The undriven track wheels of a toy robot each need an axle that turns in a plain block hole and sticks out on one side.

Along the axle, from the block's inner face:
- 0 to 7.8 mm: the block, with a 4.9 mm hole and counterbores of 6.2 x 0.8 mm. The axle turns here, dry.
- 8.0 to 15.8 mm: a spacer, pushed on by hand.
- 16.0 to 23.8 mm: the wheel's hub, also pushed on.

Spacer and hub have the block system's cross hole: 4.8 mm across, arms 1.83 mm wide. They grip by friction and turn with the axle. The axle must not pull through the block outward, and nothing may stand out on the block's inner face. The wheel carries up to 7 N at its middle. The block is ABS.

A cross section is set by the hubs: 4.75 mm over the arms, which are 1.85 mm wide and so 0.02 mm tight in the hubs. In the round 4.9 mm hole the rounded arm tips run with 0.15 mm of play.

The inner end has a stop, 6.0 mm wide and 0.7 mm thick. It lies wholly in the 0.8 mm counterbore and can't pass the hole. The spacer outside holds the axle the other way. If it sits at 8.0 mm, 0.2 mm off the block, the axle can slide inward and the stop then stands out by 0.2 mm. So the spacer must be pushed on until it touches the block, with the stop held flush with the inner face: that leaves 0.1 mm of end play, all of it outward, and the stop stays in its counterbore. The shaft is 31.8 mm long, four grid units, and its outer end is chamfered to find the cross holes.

The wheel's middle is 12.9 mm from the edge of the 4.9 mm hole, so 7 N bends the axle with 90 N mm. Over a section modulus of about 7.0 mm³ that is 13 MPa, low for acetal. Acetal also runs dry on ABS, and injection moulding makes stop and shaft in one piece.

CAD program (CadQuery, mm):

```python
"""Stop axle."""

import cadquery as cq

COLLAR_D = 6.0
AXLE_D, AXLE_ARM, AXLE_L = 4.75, 1.85, 31.8
STOP_H = 0.7
UP = (True, True, False)


def cross_shaft(length):
    cross = (
        cq.Workplane("XY")
        .box(AXLE_D + 1, AXLE_ARM, length, centered=UP)
        .union(cq.Workplane("XY").box(AXLE_ARM, AXLE_D + 1, length, centered=UP))
    )
    envelope = (
        cq.Workplane("XY")
        .circle(AXLE_D / 2)
        .extrude(length)
        .faces("<Z or >Z")
        .edges()
        .chamfer(0.5)
    )
    return cross.intersect(envelope)


collar = cq.Workplane("XY").circle(COLLAR_D / 2).extrude(STOP_H)

result = cross_shaft(AXLE_L).union(collar)
```
